A motor-driven drawer in a scanning station needs a switch near each end of its travel. This part holds one inductive sensor beside the path of a steel flag on the drawer.
- Sensor: M8 × 1 thread, 30 long, 34 overall, with one nut 3 thick. It lies level, square to the flag's path, its axis 35 mm above the floor plate.
- It should stand 1 mm off the flag and switches up to 2 mm.
- The floor plate has two M4 threads, 24 apart, on a line parallel to the flag's path and 34 mm from the flag's face. The sensor's axis passes midway between them.
- The drawer's tray passes 78 mm above the floor plate.
- Load: a tug of 20 N on the sensor's lead.
- Fitted and set from above with hand tools; 300 a year.

A plain angle does this: 3 mm DC01, cut by laser, bent once and powder coated. It is 38 mm wide and 47 high, well under the tray, with a foot 30 deep.

I tap the upright wall M8 × 1 instead of drilling it clear. One turn of the sensor then moves its face by 1 mm, which makes the gap easy to set, and a single nut behind the wall locks it. The wall's front stands 12 mm from the flag, so the sensor sticks out by 11.

The foot runs back under the sensor. Its two screws sit 12 mm to each side of the axis, where a key passes the 8 mm barrel from above. Their 4.5 holes leave a little room to square the bracket up.

A 20 N tug at 35 mm is 0.7 N m on a section of 57 mm³, or 12 MPa. The thickness is there for the thread.

CAD program (FreeCAD, mm):

```python
"""Sensor bracket."""

import math
import FreeCAD as App
import Part
from FreeCAD import Vector

CLEARANCE = {3: 3.4, 4: 4.5, 5: 5.5, 6: 6.6, 8: 9}
DOWN = Vector(0, 0, -1)
REAR = Vector(0, 1, 0)
LEAD_Z = 35
BRACKET_T = 3


def holes(diameter, points, along, depth):
    return [Part.makeCylinder(diameter / 2, depth + 0.6, Vector(*p) - along * 0.3, along) for p in points]


def angle(height, width):
    """Sheet with square bends whose inside radius is its thickness."""
    t = BRACKET_T
    x = -width / 2
    bend = 2 * t  # the bend's centre in y and z, and its outside radius
    outside = bend - bend * math.sqrt(0.5)
    inside = bend - t * math.sqrt(0.5)
    edges = [
        Part.LineSegment(Vector(x, bend, 0), Vector(x, 30, 0)),
        Part.LineSegment(Vector(x, 30, 0), Vector(x, 30, t)),
        Part.LineSegment(Vector(x, 30, t), Vector(x, bend, t)),
        Part.Arc(Vector(x, bend, t), Vector(x, inside, inside), Vector(x, t, bend)),
        Part.LineSegment(Vector(x, t, bend), Vector(x, t, height)),
        Part.LineSegment(Vector(x, t, height), Vector(x, 0, height)),
        Part.LineSegment(Vector(x, 0, height), Vector(x, 0, bend)),
        Part.Arc(Vector(x, 0, bend), Vector(x, outside, outside), Vector(x, bend, 0)),
    ]
    profile = Part.Face(Part.Wire([edge.toShape() for edge in edges]))
    return profile.extrude(Vector(width, 0, 0))


SENSOR_BRACKET_FEET = holes(CLEARANCE[4], [(x, 22, BRACKET_T) for x in (-12, 12)], DOWN, BRACKET_T)

SENSOR_BRACKET = angle(LEAD_Z + 12, 38)
SENSOR_THREAD = holes(8, [(0, 0, LEAD_Z)], REAR, BRACKET_T)

result = SENSOR_BRACKET.cut(SENSOR_BRACKET_FEET + SENSOR_THREAD)
Part.show(result)
```
